- A robot's base joint has a fixed steel tube in its middle, 166 mm long, bore 52 mm, outside 60 mm. Six cables and an air hose run through it and twist by up to 170° each way.
- This part keeps them from chafing on the steel and on both of its rims.
- It must leave 48 mm clear, so that the cables' plugs pass.
- It goes in from the top. The lined tube is then pushed upward through a rotary seal for a 60 mm shaft, so nothing on it may be wider than the tube.
- Above the tube, a turning ring with a 64 mm bore surrounds the cables.
- Dry, 5 to 45 °C; fitted at about 20 °C.
- Needed: 400 a year.

Cables that twist need a smooth, slippery wall, so the liner is turned from acetal. Between the 52 mm bore and the 48 mm passage there is room for a 2 mm wall.

The outside is 52.08 mm, a light press. A slim taper at the lower end starts it in the tube. Acetal shrinks more than steel: 98 × 10⁻⁶ × 52 × 15 K = 0.08 mm, so near 5 °C the press is almost gone. A lip on top therefore keeps the liner from dropping.

That lip is Ø58 and 2 mm thick. It covers the steel's upper rim, stays inside the tube's 60 mm for the trip through the seal, and clears the turning ring by 3 mm. At the bottom the liner stands 2 mm past the steel, so the cables can't touch that rim either. Both mouths are chamfered.

The part in CadQuery (millimetres):

```python
"""Tube liner. Keeps the leads off the steel and its rims."""

import cadquery as cq

LEAD = 0.5  # lead-in chamfer
J1_OUT_Z = 52
J1_OUT_GRIP = 22
TURRET_Z = 258  # the turret's underside
DECK_Z = TURRET_Z - J1_OUT_Z  # the J1 carrier stands here
DECK_UNDER = DECK_Z - J1_OUT_GRIP
TUBE_BORE = 52
TUBE_TOP = 343
TUBE_GRIP = 7
LINER_BORE, LINER_LIP, LINER_PRESS = 48, (58, 2), 0.08


def liner_outline(seat, inside, lip, top, length):
    """Pressed into a tube of that length up to its lip; it stands 2 mm past the other end."""
    r, bore, low = (seat + LINER_PRESS) / 2, inside / 2, -length - 2
    return [(bore + 1, low), (r - LEAD, low), (r, low + 2), (r, 0), (lip / 2, 0), (lip / 2, top), (bore + 1.5, top), (bore, top - 1.5), (bore, low + 1)]


outline = liner_outline(TUBE_BORE, LINER_BORE, *LINER_LIP, TUBE_TOP - DECK_UNDER + TUBE_GRIP)

result = cq.Workplane("XZ").polyline(outline).close().revolve(360, (0, 0), (0, 1))
```
